- Closes the shoulder between a robot's turret and its left skirt against flame and spray.
- Datum: x to the left, y to the rear, z up from the ground.
- Turret wall: vertical, outer face at x = 422.
- Skirt: its top edge runs along x = 508, z = 686.
- Front plate: leans back, from y = −609 at z = 686 to y = −498 at z = 861.
- Back plate: leans forward, from y = 239 at z = 686 to y = 175 at z = 861.
- Both end plates reach out to x = 476 at z = 861, and are joined to this piece along their edges.
- No running loads; heat and hose water.
- 30 a year of this hand.

The end plates already fix two faces: a level top from the turret wall to x = 476, and a side that leans inward by 32 mm over 175 mm of height. I fold both from one sheet of 2 mm stainless 304. A bend along the outer edge saves a 670 mm weld in the most exposed place, and it stiffens both faces.

The side leans 10.4 degrees from upright, so the bend is about 80 degrees, with a 3 mm inside radius.

The blank is laser-cut with slanted ends that follow the two end plates: 848 mm long at the foot and 673 mm at the top.

Along the skirt the sheet would start in a hollow corner, where the skirt's own sheet is in the way. I end it 0.5 mm higher; the weld fills that gap.

The part in FreeCAD (millimetres):

```python
"""Left pod."""

import FreeCAD as App
import Part
from FreeCAD import Vector
import math

SKIN, BEND_R = 2, 3
CREASE_Z = 614
SHOULDER_X, DECK_Z = 508, 686
TURRET_X = 420
POD_FOOT_Y, POD_RAKE, POD_X, POD_Z, POD_END_Y, POD_TOP_END_Y = -655, 0.635, 476, 861, 239, 175
POD_SEAT = 0.5  # a panel that starts in a hollow corner stands this far up from it


def pod_y(z):
    return POD_FOOT_Y + POD_RAKE * (z - CREASE_Z)


TURRET_FACE_X = TURRET_X + SKIN

top = [Vector(POD_X, POD_TOP_END_Y, POD_Z), Vector(POD_X, pod_y(POD_Z), POD_Z)]
foot = [Vector(SHOULDER_X, pod_y(DECK_Z), DECK_Z), Vector(SHOULDER_X, POD_END_Y, DECK_Z)]
foot = [p + (q - p) * (POD_SEAT / (POD_Z - DECK_Z)) for p, q in zip(foot, top[::-1])]

# Directions down the side panel and out of each panel
down = Vector(SHOULDER_X - POD_X, 0, DECK_Z - POD_Z).normalize()
out = Vector(-down.z, 0, down.x)
up = Vector(0, 0, 1)
setback = BEND_R * math.tan(out.getAngle(up) / 2)

# Side panel, from the bend down to the foot
head = [p + (q - p) * (setback / (q - p).dot(down)) for p, q in zip(top, foot[::-1])]
panel = Part.Face(Part.makePolygon(head + foot + head[:1])).extrude(out * SKIN)

# Top panel and the round bend, as one profile drawn at the front end
bend_side = top[1] + down * setback
bend_top = top[1] - Vector(setback, 0, 0)
centre = bend_top - up * BEND_R
middle = (out + up).normalize()
end = Vector(TURRET_FACE_X, top[1].y, POD_Z)
profile = Part.Wire([
    Part.LineSegment(end, bend_top).toShape(),
    Part.Arc(bend_top, centre + middle * BEND_R, bend_side).toShape(),
    Part.LineSegment(bend_side, bend_side + out * SKIN).toShape(),
    Part.Arc(bend_side + out * SKIN, centre + middle * (BEND_R + SKIN), bend_top + up * SKIN).toShape(),
    Part.LineSegment(bend_top + up * SKIN, end + up * SKIN).toShape(),
    Part.LineSegment(end + up * SKIN, end).toShape(),
])
cap = Part.Face(profile).extrude(top[0] - top[1])

result = panel.fuse(cap).removeSplitter()
Part.show(result)
```
